This part holds an infrared emitter in the rim of a small drone, looking outward. A receiver at the drone's centre, behind it, must see only echoes.

- Emitter: 3 mm round, 5.2 mm long, no flange, with two 0.5 mm square legs 2.54 mm apart at its back. It is pushed in from the front and must stay put when its leads are tugged.
- Seat in the frame, measured inward from the rim's outer face along the emitter's axis: an open-topped notch, 5.8 mm wide. Its round bottom is formed by the rim's curved 0.8 mm skin and by a rib from 6.6 to 7.8 mm; between them it is open down to the floor. A wire divider stands at 8.7 mm.
- In the notch's floor is a slot 4.8 mm across and 1.2 mm along the axis, centred at 4.4 mm. The frame's underside is about 4 mm below the axis.
- The cage closes the notch from above.
- 800,000 a year.

Stray light decides the form: a black ABS tube with a closed back, 1 mm thick, which only the legs pass through two 0.8 mm holes. The tube is 7.9 mm long and 5.6 mm across, so it drops into the 5.8 mm notch with 0.1 mm a side.

The emitter seats against the back. Three flats, 0.03 mm tight, grip it over 2.5 mm, and a short cone leads it in. Its tip ends 1.7 mm inside the mouth, which also shades it from the side.

A key 4.6 mm wide and 1 mm thick reaches 3.9 mm below the axis into the floor's slot. It stops the sleeve from turning or sliding and ends short of the frame's underside.

The outside tapers both ways from the key, so the mould parts there. One pin forms the seat, and two small ones the leg holes.

The part in FreeCAD (millimetres):

```python
"""Sensor sleeve. Along +z, outward, from its closed back, which only the emitter's legs pass; the key points to -y, down.
z = 0 lies 7.6 mm inside the rim's outer face. SLEEVE_R and SLEEVE_KEY_R are radii from the drone's centre, where that face is at 54.9."""

import math
import FreeCAD as App
import Part
from FreeCAD import Vector

WALL = 0.8
DRAFT = 0.7  # degrees
PLAY = 0.1  # a side, in seats and slots
CRUSH = 0.04  # a side, on the ribs and flats of press fits
LEAD_IN = 0.3
SLEEVE_D = 5.6
SLEEVE_R = (47.3, 55.2)
SLEEVE_KEY_R, SLEEVE_KEY_W, SLEEVE_KEY_T, SLEEVE_KEY_DROP = 50.5, 4.6, 1, 3.9
LED_D = 3
LED_GRIP = 2.5
SLEEVE_BACK = 1
LED_CRUSH = 0.03  # a side: ABS bears less than nylon
LED_PITCH = 2.54
SLEEVE_HOLE = 0.8
PIN_PITCH = 1.27


def slope(degrees):
    return math.tan(math.radians(degrees))


def crush_bore(d, crush=CRUSH):
    """The hole for a round part of diameter d: three flats give way as it goes in, and spare the wall round them."""
    r = d / 2 + PLAY
    half = math.acos((d / 2 - crush) / r)

    def at(angle):
        return Vector(r * math.cos(angle), r * math.sin(angle), 0)

    edges = []
    for flat in (30, 150, 270):
        a = math.radians(flat)
        edges.append(Part.LineSegment(at(a - half), at(a + half)).toShape())
        edges.append(Part.Arc(at(a + half), at(a + math.pi / 3), at(a + 2 * math.pi / 3 - half)).toShape())
    return Part.Face(Part.Wire(edges))


def pin_row(count, pitch=PIN_PITCH):
    return [(k - (count - 1) / 2) * pitch for k in range(count)]


length, key, grip = SLEEVE_R[1] - SLEEVE_R[0], SLEEVE_KEY_R - SLEEVE_R[0], SLEEVE_BACK + LED_GRIP
bore, core, outer = LED_D / 2 + PLAY, LED_D / 2 - PLAY, lambda z: SLEEVE_D / 2 - abs(z - key) * slope(DRAFT)

section = [(0, 0), (outer(0), 0), (outer(key), key), (outer(length), length), (bore + (length - grip) * slope(DRAFT), length), (bore, grip + 2 * LEAD_IN),
           (core, grip), (0, grip), (0, 0)]
sleeve = Part.Face(Part.makePolygon([Vector(x, 0, z) for x, z in section])).revolve(Vector(0, 0, 0), Vector(0, 0, 1), 360)
sleeve = sleeve.makeFillet(0.3, [e for e in sleeve.Edges if all(abs(v.Z - length) < 1e-4 for v in e.Vertexes)])

seat = crush_bore(LED_D, LED_CRUSH).translated(Vector(0, 0, SLEEVE_BACK))
sleeve = sleeve.cut(seat.extrude(Vector(0, 0, LED_GRIP + 2 * LEAD_IN)))
for x in pin_row(2, LED_PITCH):
    sleeve = sleeve.cut(Part.makeCylinder(SLEEVE_HOLE / 2, SLEEVE_BACK, Vector(x, 0, 0)))

w, drop, bottom = SLEEVE_KEY_W / 2, SLEEVE_KEY_DROP, key - SLEEVE_KEY_T / 2
outline = [(-w, 0), (-w, LEAD_IN - drop), (LEAD_IN - w, -drop), (w - LEAD_IN, -drop), (w, LEAD_IN - drop), (w, 0), (-w, 0)]
tab = Part.Face(Part.makePolygon([Vector(x, y, bottom) for x, y in outline])).extrude(Vector(0, 0, SLEEVE_KEY_T))
tab = tab.cut(Part.makeCylinder(SLEEVE_D / 2 - WALL / 2, length))

result = sleeve.fuse(tab).removeSplitter()
Part.show(result)
```
